Between the two bearings of a rover's wheel axle, the inner rings need to be kept apart. The axle is 20 mm there. One bearing is a 6204, whose inner ring is 29 mm across at the shoulder, the other a 6004 with 27 mm. Their facing sides must stand 28 mm apart. An M8 screw in the axle's end clamps the whole row of parts against a shoulder, with up to 10 kN. The spacer turns with the axle and may touch only the inner rings. The axle is pushed through bearings and spacer in assembly. The space is sealed but may see condensation. 400 a year.

This part passes the clamping force from one inner ring to the other, so its length and its end faces matter most. It is 28 mm long, turned from bar.

The outside diameter is 26 mm, just under the smaller ring's 27 mm, so it can't rub on seals or outer rings. The 20.2 mm bore slides over the journal without a press fit. With 0.5 mm bevels inside and out, and the 1 mm rounded corner of the 6204's ring, the end there still bears on a ring from 22 to 25 mm, about 111 mm². 10 kN then gives 90 MPa, which leaves the spacer well within its elastic range.

I choose 303 stainless because it turns easily and needs no coating: plating would add to the length and could flake beside the bearings. It is only passivated.

The part in build123d (millimetres):

```python
"""Inner spacer."""

from functools import cache
from build123d import *

EDGE = 0.5  # lead-in on turned and bored edges
AXLE_D = 20
FIXED_BEARING = (AXLE_D, 29, 47, 14)
BEARING_AT = (149, 191)
SPACER_HOLE = 20.2
INNER_SPACER = [(26, BEARING_AT[1] - BEARING_AT[0] - FIXED_BEARING[3])]


def spun(points, mode=Mode.ADD):
    """A section of (radius, z) revolved about z."""
    with BuildSketch(Plane.XZ) as section:
        Polygon(*points, align=None)
    revolve(section.sketch, Axis.Z, mode=mode)


def contour(steps, inside=False):
    """(radius, z) along a stepped shaft or bore, with a lead-in on every edge that stands out."""
    way, points, z0 = (1 if inside else -1), [], 0
    for k, (d, z1) in enumerate(steps):
        before, after = (way * (steps[j][0] - d) if 0 <= j < len(steps) else 9 for j in (k - 1, k + 1))
        points += [(d / 2 + way * EDGE, z0), (d / 2, z0 + EDGE)] if before > 2 else [(d / 2, z0)]
        points += [(d / 2, z1 - EDGE), (d / 2 + way * EDGE, z1)] if after > 2 else [(d / 2, z1)]
        z0 = z1
    return points


def turned(steps, bores=None):
    spun(contour(steps) + (contour(bores, True)[::-1] if bores else [(0, steps[-1][1]), (0, 0)]))


def sleeve(steps, hole):
    with BuildPart() as part:
        turned(steps, [(hole, steps[-1][1])])
    return part.part


@cache
def make_inner_spacer():
    return sleeve(INNER_SPACER, SPACER_HOLE)


result = make_inner_spacer()
```
